- Backs up a small rubber buffer that ends the travel of a robot's lift.
- It sits in a slot in the front of an aluminium mast: 6.2 mm wide at its mouth and floor, 11 mm between them, 6 mm deep, with a flat floor. Nothing may stand out of the slot, since the carriage passes in front.
- The buffer, 6 x 6 x 12 mm, is bonded to the end that faces the carriage. A fin 4.5 mm wide, reaching 5 mm into the slot, strikes it.
- Load: 220 N along the slot, when the lift drives into the stop at full force.
- Behind the slot's floor is 8 mm of mast, with a 4.2 mm bore running up its middle, then a like slot at the back; the mast may be drilled.
- 8 a year.

A clamped nut could creep along the slot under repeated blows, so I want the load taken in shear. The stop is a 30 mm length of 6 mm square 6061-T6 bar. It drops into the slot with 0.1 mm a side, lies flush with the mast's face and gives the buffer a full 6 x 6 mm backing.

Two M3 threads, 20 mm apart, run right through it. Screws from the back slot pass the 8 mm of mast and draw the bar onto the slot's floor. Each takes 220 / 2 = 110 N, or about 24 MPa on an M3 core of 4.5 mm². The bar's 6 mm gives a thread twice the screw's diameter.

It is sawn, then drilled and tapped in a jig.

CAD program (CadQuery, mm):

```python
"""Lift stop. Two screws through the mast draw it onto the slot's floor and take the blow in shear."""

import cadquery as cq

SLOT_DEEP = 6
STOP_W = SLOT_DEEP
STOP_L = 30
STOP_PITCH = 20

stop = (
    cq.Workplane("XY")
    .box(STOP_W, STOP_L, STOP_W, centered=(True, True, False))
    .faces(">Z")
    .workplane(origin=(0, 0, STOP_W))
    .pushPoints([(0, s * STOP_PITCH / 2) for s in (-1, 1)])
    .hole(3)
)

result = stop
```
